A robotic mower shows a red light at its right rear corner. This note is for the lens, which also holds the lamp.

Datum: midway between the axles, at lawn level; x to the tail, y to the right, z up. The lens stands on a ledge of the tail cover at z = 235.5, in a recess that starts at x = 250.5 and y = 61.5. Above it the shell's edge, at z = 245, runs from (245, 119) by (317, 101), a rounded corner, to (325, 45). The lens should follow that line and close the gap.

The lamp is a potted block, 24 × 6 × 4 mm, that takes 0.5 W. Its centre is at (270, 104), with its long side parallel to the edge, 14° off the x axis. It is bonded in place before the lens goes in. It should look like a lit band, not a dot. Stones and hoses hit it. Quantity: 60,000 a year.

It must pass red light, spread it and stand knocks, so it is moulded in a light-diffusing grade of red polycarbonate.

The lens is a band 9.1 mm high, from the ledge to z = 244.6, which leaves 0.4 mm under the shell. It follows the shell's edge round the corner and stands 1.6 mm proud of it at the top and 2.5 at the foot, or 1.9 and 3 at the corner. The wall is about 3 mm thick at the top and 4 at the foot, nearly 5 at the corner, so it leaves the mould foot first and has a broad foot to bond. At the ends it keeps 0.3 mm from the recess.

A shelf of 30 × 12 × 1.6 mm grows from the inside at the foot, turned by the same 14°. It gives the 24 × 6 mm lamp a flat seat close behind the wall, and lens and lamp go in as one unit.

Upright flutes, 1.4 mm wide and 4 mm apart, are cut shallowly into the outer face before the lamp. They do not spread its light: their floors are flat and only 0.1 to 0.3 mm deep, so it passes almost straight on, and through clear red the lamp would show as a bright spot. Hence the diffusing grade. That alone would only blur a single LED, 4 to 7 mm behind the wall, into a soft dot about 10 mm across, so the lamp's designer is asked for four LEDs in a row, 6 mm apart and facing the wall, in the same block and for the same 0.5 W; the wall before the lamp then glows as a band, a little longer than the lamp's 24 mm.

The model, in CadQuery:

```python
"""Right lamp lens, in light-diffusing red polycarbonate."""

import cadquery as cq
from cadquery import Vector

LAMP_X, LAMP_Y, LAMP_Z, LAMP_TOP = 251, 62, 235.5, 244.6
LED_AT = (270, 104)


def toward(p, q, reach, most=0.45):
    return p + (q - p) * min(reach / (q - p).Length, most)


def spans(points, corners):
    """A smooth line from the nose's middle to the tail's as poles of arcs and straights: rounded over corners[i] at a station, or flowing past it."""
    first, last = points[0], points[-1]
    poles = [Vector(first.x, points[1].y / 3, first.z), *points[1:-1], Vector(last.x, points[-2].y / 3, last.z)]
    out, start = [], first
    for p, q, r, s in zip(poles, poles[1:], corners, corners[1:]):
        if r:
            end = toward(p, q, r, 0.45 if s else 0.7)
        elif s:
            end = toward(q, p, s, 0.7)
        else:
            end = (p + q) * 0.5
        out.append([start, p, end])
        start = end
        if r and s:
            start = toward(q, p, s)
            out.append([end, start])
    return [*out, [start, poles[-1], last]]


def outline(line, corners):
    """The edges of the line, closed along the middle of the car."""
    edges = [cq.Edge.makeBezier(span) for span in spans(line, corners)]
    return [*edges, cq.Edge.makeLine(line[-1], line[0])]


def body(lines, corners):
    """The solid between two level lines."""
    top, foot = (outline(line, corners) for line in lines)
    sides = [cq.Face.makeRuledSurface(a, b) for a, b in zip(top, foot)]
    ends = [cq.Face.makeFromWires(cq.Wire.assembleEdges(edges)) for edges in (top, foot)]
    return cq.Workplane(obj=cq.Solid.makeSolid(cq.Shell.makeShell([*sides, *ends])))


def spread(line, reach, z):
    """The line moved outward by reach, at the level z."""
    along = [(q - p).normalized() for p, q in zip(line, line[1:])]
    first, last = Vector(0, 1, 0), Vector(0, -1, 0)
    moved = []
    for p, t, u in zip(line, [first, *along[:-1], last], [first, *along[1:], last]):
        n, m = Vector(-t.y, t.x, 0), Vector(-u.y, u.x, 0)
        q = p + (n + m) * (reach / (1 + n.dot(m)))
        moved.append(Vector(q.x, q.y, z))
    return moved


TAIL_CORNERS = [0, 4, 0, 20, 26, 0, 0]
TAIL_RIM = [
    Vector(x, y, 245)
    for x, y in [(120, 0), (130, 148), (176, 140), (245, 119), (317, 101), (325, 45), (326, 0)]
]

lamp_room = (
    cq.Workplane("XY", origin=((LAMP_X + 360) / 2, (LAMP_Y + 150) / 2, LAMP_Z))
    .rect(360 - LAMP_X + 0.4, 150 - LAMP_Y + 0.4)
    .workplane(offset=20)
    .rect(360 - LAMP_X - 0.4, 150 - LAMP_Y - 0.4)
    .loft(ruled=True)
)

outer, inner = (
    [spread(TAIL_RIM, top, LAMP_TOP + over), spread(TAIL_RIM, foot, LAMP_Z - 1 - over)]
    for top, foot, over in ((1.6, 2.6, 0), (-1.2, -1.6, 1))
)

led = cq.Workplane(cq.Plane(cq.Location((*LED_AT, LAMP_Z), (0, 0, -14))))

# shelf for the lamp
shelf = led.pushPoints([(0, 2)]).box(30, 14, 1.6, centered=(True, True, False))

# flutes
flutes = (
    led.transformed(offset=(4, 11.3, 5), rotate=(4, 0, 0))
    .rarray(4, 1, 11, 1)
    .box(1.4, 2, 14)
)

lens = (
    body(outer, TAIL_CORNERS)
    .intersect(lamp_room)
    .cut(body(inner, TAIL_CORNERS))
    .union(shelf)
    .cut(flutes)
)

result = lens
```
